We hang camera rails from a quadcopter on rubber. This bracket holds one rubber ring. Each aircraft has eight, which makes 48,000 a year.

Everything is measured from the rail's axis. The ring is a standard grommet for a 16 mm hole in a 6 mm panel, and it holds the 10 mm rail. The mounting surface is a 2 mm board whose underside lies 13 mm above the axis. Two M2.5 x 6 screws come down through it, 7 mm to either side, across the rail. They are undone now and then.

Four brackets hang the rails from the aircraft, in two pairs 100 mm apart. The camera platform's 15 N sits 58 mm ahead of the front pair, and a 5 N battery hangs midway between the pairs. The worst bracket, one of the front pair, so carries 15 x 158 / 100 / 2 + 5 / 4 = 13 N in steady flight and about 39 N in a hard landing, pulling down. Mass should be as low as it can be.

The grommet fixes the heart of the part: a 16 mm bore in a body 6 mm thick. At 48,000 a year it is injection moulded, and PA6-GF30 holds the load easily. The ring's two sides, 2 x 6 mm each, see 39 / 24 = 1.6 MPa.

The outside follows the bore at 20 mm across and runs straight up to a flat foot at 13 mm, so the load goes directly into the screws.

Repeated use would strip threads cut in nylon, so each screw has a brass insert in a 3.5 mm hole, 5 mm deep. The M2.5 x 6 screw reaches 4 mm below the board, the full length of the insert. About 1.25 mm of nylon stays round the hole on its thin sides.

A third, blind hole between the two cores out the thick middle of the foot, which would otherwise sink. The sides taper both ways from mid-thickness, where the mould parts.

The model, in FreeCAD:

```python
"""Hanger. The rail's axis is z, and up is +y."""

import math

import FreeCAD as App
import Part
from FreeCAD import Vector

LEAST_DRAFT = 0.6
M25_INSERT_D = 3.5
INSERT_HOLE = 5
RAIL_DROP = 13
HANGER_W = 20
HANGER_T = 6
HANGER_BORE = 16
HANGER_SCREWS = 14
HANGER_CORE_DEPTH = 3.4


def outline(inset, z):
    r = HANGER_W / 2 - inset
    top = RAIL_DROP - inset
    return Part.Wire([
        Part.Arc(Vector(-r, 0, z), Vector(0, -r, z), Vector(r, 0, z)).toShape(),
        Part.LineSegment(Vector(r, 0, z), Vector(r, top, z)).toShape(),
        Part.LineSegment(Vector(r, top, z), Vector(-r, top, z)).toShape(),
        Part.LineSegment(Vector(-r, top, z), Vector(-r, 0, z)).toShape(),
    ])


def foot_hole(x, depth):
    return Part.makeCylinder(M25_INSERT_D / 2, depth + 1, Vector(x, RAIL_DROP - depth, 0), Vector(0, 1, 0))


# both the outside and the bore draft away from the middle plane
draft = HANGER_T / 2 * math.tan(math.radians(LEAST_DRAFT))
half = Part.makeLoft([outline(0, 0), outline(draft, HANGER_T / 2)], True, True)
half = half.cut(Part.makeCone(HANGER_BORE / 2, HANGER_BORE / 2 + draft, HANGER_T / 2))
hanger = half.fuse(half.mirror(Vector(0, 0, 0), Vector(0, 0, 1))).removeSplitter()

# the foot is cored out between its two inserts
hanger = hanger.cut([
    foot_hole(0, HANGER_CORE_DEPTH),
    foot_hole(-HANGER_SCREWS / 2, INSERT_HOLE),
    foot_hole(HANGER_SCREWS / 2, INSERT_HOLE),
])

result = hanger
Part.show(result)
```
